A satellite receiver sits under the roof of our spraying drone's plastic canopy. The roof is ASA, 1.6 mm thick, with a round opening of 46 mm centred over the receiver. The receiver is 62 mm across, and its top lies 8 mm below the roof's outer face. This part closes the opening for good. Radio signals must pass, and the receiver's status lamp must show through. It must keep out rain, spray and rinsing water, and must not touch the receiver. The pilot should also be able to see from it which way the nose points. Sunlight is strong all year. We build 150 machines a year and would rather not buy a tool for this.

White ASA passes radio signals, stands sunlight and cements well to a canopy of the same plastic. At 150 a year I turn it from bar.

The cap is 64 mm across, so it laps 9 mm over the roof all round the opening. That ring is the cemented joint and the seal. Below it a spigot of 45.8 mm centres the cap in the hole. It is 4 mm long with a small lead-in, and leaves about 4 mm above the receiver.

The inside is bored to 42 mm, up to a roof only 2 mm thick, so that the lamp can show. The outer edge stands 5 mm high and is rounded to 4 mm. A half-round notch of 3.5 mm radius, milled in the rim, points to the nose; 5.5 mm of lap remains behind it to seal.

The model, in build123d:

```python
"""Radome. The window through which the receiver sees the sky and shows its status lamp."""

from build123d import *

BOND_GAP = 0.2
LEAD_IN = 0.5
RADOME_D, RADOME_H, RADOME_R, RADOME_NOTCH = 64, 5, 4, 7
RADOME_HOLE, RADOME_SPIGOT, RADOME_WALL = 46, 4, 2  # it laps over the crown and is cemented to it all round


def half_section(profile):
    """The sketch of a turned piece from its (diameter, z) corners."""
    with BuildSketch(Plane.XZ) as sketch:
        with BuildLine():
            Polyline([(d / 2, z) for d, z in profile], close=True)
        make_face()
    return sketch.sketch


RADOME_BORE = RADOME_HOLE - 2 * RADOME_WALL
RADOME_UNDERSIDE = [(RADOME_HOLE - BOND_GAP - 2 * LEAD_IN, -RADOME_SPIGOT), (RADOME_HOLE - BOND_GAP, LEAD_IN - RADOME_SPIGOT), (RADOME_HOLE - BOND_GAP, 0), (RADOME_D, 0)]

with BuildPart() as radome:
    revolve(half_section(RADOME_UNDERSIDE + [(RADOME_D, RADOME_H), (0, RADOME_H), (0, RADOME_H - RADOME_WALL), (RADOME_BORE, RADOME_H - RADOME_WALL), (RADOME_BORE, -RADOME_SPIGOT)]), Axis.Z)
    fillet(radome.edges().filter_by(GeomType.CIRCLE).sort_by(Axis.Z)[-1], RADOME_R)
    with Locations((0, -RADOME_D / 2)):  # a notch points to the nose
        Hole(RADOME_NOTCH / 2)

result = radome.part
```
